Close the back and top of a xenon lamp's house, lead its hot air (62 °C, estimated) to a flue, and let a technician change the lamp from behind. No seam may face the arc.

From the lamp's axis and the bench top: the arc is 106 mm up. The house's sides are 90 mm apart outside, 240 high, and end 56 mm (left) and 46 mm (right) behind the axis. Its front face, 49 mm ahead, is open above 211 mm, 68 mm wide. A shade 64 mm wide, its top at 217 mm, reaches from 45 ahead to 25 behind. The flue's mouth, 80 x 62 mm, is centred 4 mm ahead at 246 mm, over a 6 mm foam seal.

The lamp is 150 mm long, starts 36 mm up and must rise 16 mm to leave its socket. A thermal cut-out must feel the exhaust, and a door switch needs a place below the lamp's way out. A door, 84 x 188 mm and centred 120 mm up, closes that way out; its four M3 screws, 68 x 144 mm apart, go into clinch nuts in the back. Beside the house are a fan with its duct, on the left from 52 to 138 mm up, and a beam cover 55 mm high on the right. 300 a year.

One sheet can be back, roof and laps together, which leaves no joint between back and roof. I laser cut it from 2 mm 5052, bend it five times and anodise it black.

The side flanges fit round the house with 0.1 mm to spare each side and lap its walls by 14 mm, so the seams don't look at the arc. Their bends are as tall as they are, from 0.3 to 242 mm up, and so run past the roof's bend and the foot's to close the rear corners. If they ended with the flat of the back, at 4 and 238 mm, a line from the arc through 43 mm aside, 57 behind and 239 up would meet no metal, and one through 44 mm aside, 58 behind and 3 up would meet nothing until it struck the bench just outside. The 1 mm slits beside roof and foot let no line out through the back: within the 2 mm sheet it runs 2 x 42/60 = 1.4 mm aside. In the flat blank the roof begins about 242.5 mm up, so a 0.5 mm cut parts it from the side bends.

On top, each upper corner still has an opening of about 3 x 2 mm, where a line from the arc through 43 mm aside, 57 behind and 242 up would get out. A piece of 0.1 mm aluminium foil tape, 13 x 14 mm and cut to the corner's outline, covers it. It is stuck on after anodising. The roof turns down at the front to 206 mm, over the open part of the front wall. The cut-out sits on that lip, with the exhaust behind it.

The flue hole is 72 x 54 mm. On the roof the shade's shadow reaches 32 x 134/111 = 39 mm to each side and 25 x 134/111 = 30 mm behind; the hole needs 36 and 23.

The rear opening, 172 x 68 mm, runs from 34 to 206 mm. The raised lamp's tip is at 202, so it comes straight out. A foot takes two screws into the bench.

The part in FreeCAD (millimetres):

```python
"""Lamp back. Back and roof; it laps over the house's sides and front, so that no seam there looks at the arc. The side bends run past roof and foot to close the rear corners, and foil tape covers what stays open on top."""

import FreeCAD as App
import Part
from FreeCAD import Vector

UP = Vector(0, 0, 1)
RIGHT = Vector(1, 0, 0)
LEFT = Vector(-1, 0, 0)
BACK = Vector(0, 1, 0)
FRONT = Vector(0, -1, 0)
BOTH = (-1, 1)

SHEET = 2
HOUSE_W = 90
HOUSE_Y = (-49, 58)
HOUSE_H = 240
FOIL = 0.1  # aluminium tape
SIDE_ENDS, OVERLAP, LAP = (56, 46), 14, 0.1  # the back wraps round both sides; the right one is short, to clear the brake's punch
FLUE, FLUE_W, FLUE_D = Vector(0, -4, HOUSE_H + SHEET + 4), 80, 62  # the middle of the flue's mouth
CUT_OUT = Vector(0, HOUSE_Y[0] - LAP - SHEET, 224)  # in the exhaust, and in the shade
CUT_OUT_SCREWS = [CUT_OUT + Vector(s * 12, 0, 0) for s in BOTH]
HOUSE_FEET = [Vector(s * 22, HOUSE_Y[1] + 13, 0) for s in BOTH]
BACK_SCREWS = [(Vector(s * (HOUSE_W / 2 + LAP + SHEET), y - OVERLAP / 2, z), way)
               for s, y, way in zip(BOTH, SIDE_ENDS, (LEFT, RIGHT))
               for z in (42 if s < 0 else 66, 200)]  # clear of the fan and the beam cover
DOOR, DOOR_W, DOOR_H = Vector(0, HOUSE_Y[1] + SHEET, 120), 84, 188
DOOR_SCREWS = [DOOR + Vector(i * 34, 0, j * 72) for i in BOTH for j in BOTH]
DOOR_SWITCH = DOOR - Vector(0, 0, DOOR_H / 2 + 12)
SWITCH_SCREWS = [DOOR_SWITCH + Vector(s * 7, 0, 0) for s in BOTH]


def block(x0, x1, y0, y1, z0, z1):
    return Part.makeBox(x1 - x0, y1 - y0, z1 - z0, Vector(x0, y0, z0))


def polygon(points):
    return Part.Face(Part.makePolygon(points + points[:1]))


def frame(origin, x_dir, z_dir):
    return App.Placement(origin, App.Rotation(x_dir, z_dir.cross(x_dir), z_dir))


def hole(mouth, way, d, depth):
    """A through hole; way points out of the metal."""
    return Part.makeCylinder(d / 2, depth + 1, mouth + way * 0.5, way * -1)


def fold(plane, x0, x1, angle, t, length, flare=None):
    """A bend along the plane's x axis and the flange beyond it; gives both, and the plane at the flange's far edge. flare: half widths at root and edge."""
    centre = Vector(0, 0, 2 * t if angle > 0 else -t)
    edge = polygon([Vector(x0, 0, 0), Vector(x1, 0, 0), Vector(x1, 0, t), Vector(x0, 0, t)])
    bend = edge.revolve(centre, Vector(1 if angle > 0 else -1, 0, 0), abs(angle))
    beyond = plane * App.Placement(Vector(0, 0, 0), App.Rotation(Vector(1, 0, 0), angle), centre)
    root, far = ((-flare[0], flare[0]), (-flare[1], flare[1])) if flare else ((x0, x1), (x0, x1))
    flange = polygon([Vector(root[0], 0, 0), Vector(root[1], 0, 0),
                      Vector(far[1], length, 0), Vector(far[0], length, 0)]).extrude(Vector(0, 0, t))
    parts = [bend.transformed(plane.toMatrix()), flange.transformed(beyond.toMatrix())]
    return parts, beyond * App.Placement(Vector(0, length, 0), App.Rotation())


t, x, y = SHEET, HOUSE_W / 2 + LAP - SHEET, HOUSE_Y[1] + SHEET
back = block(-x, x, y - t, y, 2 * t, HOUSE_H - t)
sheets = []
# tape on an upper rear corner, cut to the side bend's outline and clear of the roof's bend
tape = [(34, 46), (x + 2 * t, 46), (x + 2 * t, y - 2 * t), (x + 1.4 * t, y - 0.6 * t), (x, y), (x - 1, y), (x - 1, y - 2 * t - 1), (34, y - 2 * t - 1)]
for s, side in zip(BOTH, SIDE_ENDS):
    x0, x1 = sorted((-0.3 * s, -s * (HOUSE_H + t)))  # past foot and roof, to close the corners
    parts, _ = fold(frame(Vector(s * x, y, 0), Vector(0, 0, -s), FRONT), x0, x1, 90, t, y - 2 * t - side + OVERLAP)
    sheets += parts
    sheets.append(polygon([Vector(s * px, py, HOUSE_H + t) for px, py in tape]).extrude(Vector(0, 0, FOIL)))
parts, _ = fold(frame(Vector(0, y, 2 * t), LEFT, FRONT), 1 - x, x - 1, -90, t, 16, flare=(x - 1, 30))
sheets += parts
parts, roof = fold(frame(Vector(0, y, HOUSE_H - t), RIGHT, FRONT), 1 - x, x - 1, 90, t,
                   y - HOUSE_Y[0] + LAP - 3 * t, flare=(HOUSE_W / 2, HOUSE_W / 2))
sheets += parts
parts, _ = fold(roof, -HOUSE_W / 2, HOUSE_W / 2, 90, t, 32)
sheets += parts
back = back.multiFuse(sheets).removeSplitter()

# door opening
r = (DOOR_W - 16) / 2
h = (DOOR_H - 16) / 2 - r
mouth = DOOR + Vector(0, 1, 0)
a, b = mouth + Vector(-r, 0, h), mouth + Vector(r, 0, h)
c, d = mouth + Vector(r, 0, -h), mouth + Vector(-r, 0, -h)
slot = Part.Wire([
    Part.Arc(a, mouth + Vector(0, 0, h + r), b).toShape(),
    Part.LineSegment(b, c).toShape(),
    Part.Arc(c, mouth + Vector(0, 0, -h - r), d).toShape(),
    Part.LineSegment(d, a).toShape(),
])
door = Part.Face(slot).extrude(Vector(0, -t - 2, 0))

# flue opening
w, l = FLUE_W - 8, FLUE_D - 8
flue = Part.makeBox(w, l, 10, FLUE - Vector(w / 2, l / 2, 10))
flue = flue.makeFillet(6, [e for e in flue.Edges if e.BoundBox.ZLength > 9])

holes = [hole(p + Vector(0, 0, t), UP, 4.8, t) for p in HOUSE_FEET]
holes += [hole(p, way, 3.6, t) for p, way in BACK_SCREWS]
holes += [hole(p, BACK, 4.2, t) for p in DOOR_SCREWS]
holes += [hole(p, FRONT, 2.3, t) for p in CUT_OUT_SCREWS]
holes += [hole(p, BACK, 2.3, t) for p in SWITCH_SCREWS]

result = back.cut([door, flue] + holes)
Part.show(result)
```
